Inside each digit of a prosthetic hand a three-stage planetary gearhead sits between motor and worm, and this wheel takes the motion from one stage's carrier to the next stage's planets. Three planets with 8 teeth of module 0.3 (25° pressure angle, profile shift 0.28, 3.15 mm tip diameter, 0.9 mm face) circle it at 2.55 mm radius in a 25-tooth ring, for a stage ratio of 4.125. Behind them lies the plate it must turn with, 0.4 mm thick, whose centre is free within 4 mm, between the planet pins. A stage has 1.4 mm of length in all. The peak torque is 47 mN m, in grease; 200 are needed a year.

A ratio of 4.125 with a 25-tooth ring asks for 25 / 3.125 = 8 teeth, the same as the planets, so one hob setting cuts both.

The difficulty is joining a wheel of 3.15 mm to a plate of 0.4 mm. A pin or a press fit has no length to hold by. I let the teeth run on through the plate, turned down there to 2.3 mm, and the plate has the matching hole. The eight stubs share the torque: 47 / (8 × 1.03) = 5.7 N each, or about 60 MPa on their flanks. The step between the two diameters locates the plate, and retaining compound keeps it on.

The wheel is 1.35 mm long, which leaves 0.05 mm of end play in its stage. The full teeth are 0.95 mm long and cover the planets' face.

It is turned and hobbed in 31CrMoV9, then nitrided, which hardens the flanks with so little distortion that teeth this small need no grinding.

CAD program (FreeCAD, mm):

```python
"""Sun. Turned down, its teeth go on through the carrier as a spline."""

import math
import FreeCAD as App
import Part
from FreeCAD import Vector

PRESSURE = 25
END_PLAY = 0.05
SPUR_MODULE = 0.3
SPUR_TEETH = 8
SPUR_SHIFT, SPUR_BACKLASH = 0.28, 0.05  # in modules, of each wheel
SPUR_D = 3.15
SPLINE_D = 2.3
PLANET_W = 0.9
CARRIER_D = 6.6
CARRIER_T = 0.4
STAGE_L = CARRIER_T + PLANET_W + 2 * END_PLAY


def toothed(module, teeth, thicker, *radii):
    """Involute teeth, the first on +x. Each flank is an arc through the last three radii, and runs straight in to the first."""
    pitch = module * teeth / 2
    pressure = math.radians(PRESSURE)
    base, edges = pitch * math.cos(pressure), []

    def involute(a):
        return math.tan(a) - a

    def half(r):
        return (math.pi * module / 2 + thicker) / (2 * pitch) + involute(pressure) - involute(math.acos(min(base / r, 1)))

    def flank(tooth, side):
        angles = [tooth * 2 * math.pi / teeth + side * half(r) for r in radii]
        return [Vector(r * math.cos(a), r * math.sin(a), 0) for r, a in zip(radii, angles)]

    for k in range(teeth):
        left, right, following = flank(k, -1), flank(k, 1), flank(k + 1, -1)
        edges.append(Part.Arc(*left[-3:]).toShape())
        edges.append(Part.LineSegment(left[-1], right[-1]).toShape())
        edges.append(Part.Arc(*right[:-4:-1]).toShape())
        chain = right[:-2][::-1] + following[:-2]
        edges += [Part.LineSegment(a, b).toShape() for a, b in zip(chain, chain[1:])]
    return Part.Face(Part.Wire(edges))


SHIFTED = 2 * SPUR_SHIFT * math.tan(math.radians(PRESSURE))  # what the shift adds to a tooth, in modules


def spur_section(play=0):
    """The teeth of suns and planets."""
    pitch, tip = SPUR_MODULE * SPUR_TEETH / 2, SPUR_D / 2
    root, base = pitch + SPUR_MODULE * (SPUR_SHIFT - 1.25) + play, pitch * math.cos(math.radians(PRESSURE))
    return toothed(SPUR_MODULE, SPUR_TEETH, SPUR_MODULE * (SHIFTED - SPUR_BACKLASH) + 2 * play, root, base, (base + tip) / 2, tip)


section = spur_section()
section.translate(Vector(0, 0, END_PLAY - STAGE_L))
sun = section.extrude(Vector(0, 0, STAGE_L - END_PLAY))

bottom = Vector(0, 0, -CARRIER_T)
ring = Part.makeCylinder(CARRIER_D / 2, CARRIER_T, bottom).cut(Part.makeCylinder(SPLINE_D / 2, CARRIER_T, bottom))
ring.rotate(Vector(0, 0, 0), Vector(0, 0, 1), 180 / SPUR_TEETH)  # puts the seam in a gap between teeth

result = sun.cut(ring)
Part.show(result)
```
